A coolant header has branches hanging from its underside. This piece joins one branch to the header. All positions are from the header's axis, which is horizontal.

- Header: stainless 316 pipe, 114.3 mm outside, 3 mm wall, with a 44 mm hole at the bottom.
- Branch: a 316L weld elbow, 33.7 mm outside with 2.6 mm wall, whose end faces up 77 mm below the axis.
- The branch and its hose put a bending moment of 42 N·m on the joint. The header's thin wall is the weak side.
- 10 bar coolant (25% glycol, 5 to 65 °C); no yielding at 30 bar.
- The header must drain through it, with no ledge.
- 3,000 a year.

Welding a 33.7 mm pipe straight onto a 3 mm wall would concentrate the moment. The line load round the weld is M / (π r²): 47 N/mm at 33.7 mm diameter, but 18 N/mm at 54 mm. So the foot is 54 mm across and is coped to sit on the header's outside.

Its 44 mm bore matches the header's hole, leaving a 5 mm wall at the foot and no ledge to hold coolant. Outside and bore then taper together to 33.7 and 28.5 mm, so the lower weld joins equal 2.6 mm walls. A short straight length, from 71 to 77 mm, gives that weld room.

I turn it from 316 hollow bar, the same metal as its neighbours, and mill the cope afterwards.

The model, in CadQuery:

```python
"""Branch nozzle. A welding outlet, coped to the header, whose axis is x. Drawn upside down: z points down from that axis."""

import cadquery as cq

HEADER_D = 114.3
PIPE_D = 33.7
BEND_R = 38
RUN_DROP = 115
BRANCH_WALL = 2.6  # the branch carries the whole drop
BRANCH_BORE = PIPE_D - 2 * BRANCH_WALL
NOZZLE_D, BRANCH_HOLE, NOZZLE_FOOT, NOZZLE_CONE = 54, 44, 50, (59, 71)  # spreads the drop's moment over the header's wall


def section(*points):
    """Half the section of a round piece, from (diameter, z) corners."""
    return cq.Workplane("XZ").polyline([(d / 2, z) for d, z in points]).close()


NOZZLE_END = RUN_DROP - BEND_R
NOZZLE_OUTSIDE = [(PIPE_D, NOZZLE_END), (PIPE_D, NOZZLE_CONE[1]), (NOZZLE_D, NOZZLE_CONE[0]), (NOZZLE_D, NOZZLE_FOOT)]
NOZZLE_INSIDE = [(BRANCH_HOLE, NOZZLE_FOOT), (BRANCH_HOLE, NOZZLE_CONE[0] - 1), (BRANCH_BORE, NOZZLE_CONE[1] - 4), (BRANCH_BORE, NOZZLE_END)]

header = cq.Workplane("YZ").circle(HEADER_D / 2).extrude(NOZZLE_D, both=True)
nozzle = (
    section(*NOZZLE_OUTSIDE, *NOZZLE_INSIDE)
    .revolve(360, (0, 0, 0), (0, 1, 0))
    .cut(header)
)

result = nozzle
```
